Each planet shaft of a gearbox runs in two 5 × 13 × 4 mm ball bearings, pressed into one 12.985 mm bore with 4 mm between them. Their inner rings need a distance piece that sets the preload at 10 to 40 N.

The inner rings are 7.7 mm across outside, and the outer rings begin at 10.3 mm. A 4.995 mm shaft with a 0.3 mm chamfer is pushed through after the bearings are in, and may be taken out again in service, when the piece must not drop out of line. An end screw clamps the stack with 800 N. The bearings' widths vary from pair to pair. Three per gearbox make 2,400 a year.

Preload depends on a few thousandths of length, and no single length suits every pair. So the piece is turned in several lengths just under and over the 4 mm drawn, measured, and sorted in steps of 0.005 mm; the fitter picks the one that suits the pair.

Its ends are 7 mm across and touch only the inner rings. With the bore's chamfers taken off, 800 N presses on 15 mm², or 53 MPa, which 303 stands easily.

A plain sleeve would fall 3 mm sideways once the shaft is out. A collar in the middle, 12.5 mm across and 1 mm wide, lets it drop only 0.24 mm. The 0.2 mm chamfer in its 5.05 mm bore and the one on the shaft then find each other. The collar stands 1.5 mm clear of both bearings.

The model, in OpenSCAD:

```openscad
// Planet spacer.

$fn = 96;

EDGE_BREAK = 0.2;
SPACER_L = 4;
SPACER_BORE = 5.05;
SPACER_D = 7;
SPACER_COLLAR_D = 12.5;  // keeps it in the journal's way while the planet is out
SPACER_COLLAR_W = 1;

module spacer() {
    bore_r = SPACER_BORE / 2;
    body_r = SPACER_D / 2;
    collar_r = SPACER_COLLAR_D / 2;
    collar_z0 = (SPACER_L - SPACER_COLLAR_W) / 2;
    collar_z1 = (SPACER_L + SPACER_COLLAR_W) / 2;

    // half section, with both ends of the bore chamfered
    rotate_extrude()
        polygon([
            [bore_r + EDGE_BREAK, 0],
            [body_r, 0],
            [body_r, collar_z0],
            [collar_r, collar_z0],
            [collar_r, collar_z1],
            [body_r, collar_z1],
            [body_r, SPACER_L],
            [bore_r + EDGE_BREAK, SPACER_L],
            [bore_r, SPACER_L - EDGE_BREAK],
            [bore_r, EDGE_BREAK]
        ]);
}

spacer();
```
